At the end of each stroke of a spring-driven switch, an oil damper slows the shaft's crank and a solid stop then halts it. This part holds the damper and is that stop. Datum: the side plate on which it sits.

- Crank: its flat edge lies 3.3 to 16 mm off the plate and meets the part 115 mm from the shaft's axis.
- Damper: thread M20 x 1.5, stroke 12.5 mm. Its button, 15 mm wide and 7 mm thick, stands on a 3 mm neck. Its lock nut, 24 mm across flats and 6 mm thick, bears on the part's back, just beyond the edge of the plate.
- The crank must stop 1 mm before the damper's stroke ends.
- The damper works over the crank's last 6° and must be square to it half way.
- Thrust: 2.3 kN (26 J over 11.5 mm); at rest the spring presses with 0.54 kN.
- Its place is found with the blades set fully home.
- Quantity: 600 a year.

The stop's exact place is known only once the blades are set, so the block has no locating holes. It is held against the crank and then welded to the side plate.

It is a piece of 25.4 x 31.75 mm S235 bar, 38.1 mm long, with an M20 x 1.5 thread right through. The damper is screwed in from behind until 1 mm of its stroke is left. Its button then sinks into the front of the bore, and about 24 mm of thread still hold the body. The lock nut, tightened against the back of the block, keeps this setting.

The front is sawn 3° off square. The damper is square to the crank half way through the last 6°, so at rest the crank leans by 3°. A square end would meet it on one edge only; this one lets it lie flat on the steel beside the bore.

The damper's axis is 12.7 mm off the plate, within the crank's thickness. With so short a lever, 2.3 kN tips the block with only 2.3 x 12.7 / 38 = 0.8 kN at its weld.

The part in FreeCAD (millimetres):

```python
"""Damper block. It is welded to the side plate with the blades set home. The crank comes to rest on its face, 1 short of the end of the damper's stroke.

The origin is on the damper's axis, in the front face, and +z points to the crank. The side plate lies at x = -12.7 or, with the block turned half round for the other end of the stroke, at x = 12.7.
"""

from math import radians, tan

import FreeCAD as App
import Part
from FreeCAD import Vector

INCH = 25.4
DAMPER_D = 20
DAMPER_LEAN = 3
DAMPER_BLOCK = (INCH, 1.25 * INCH, 1.5 * INCH)


height, width, length = DAMPER_BLOCK
y, lean = width / 2, width / 2 * tan(radians(DAMPER_LEAN))
points = [(-y, lean), (y, -lean), (y, -length), (-y, -length), (-y, lean)]
profile = Part.Face(Part.makePolygon([Vector(-height / 2, a, b) for a, b in points]))
block = profile.extrude(Vector(height, 0, 0))
hole = Part.makeCylinder(DAMPER_D / 2, 2 * length, Vector(0, 0, -1.5 * length))

result = block.cut(hole)
Part.show(result)
```
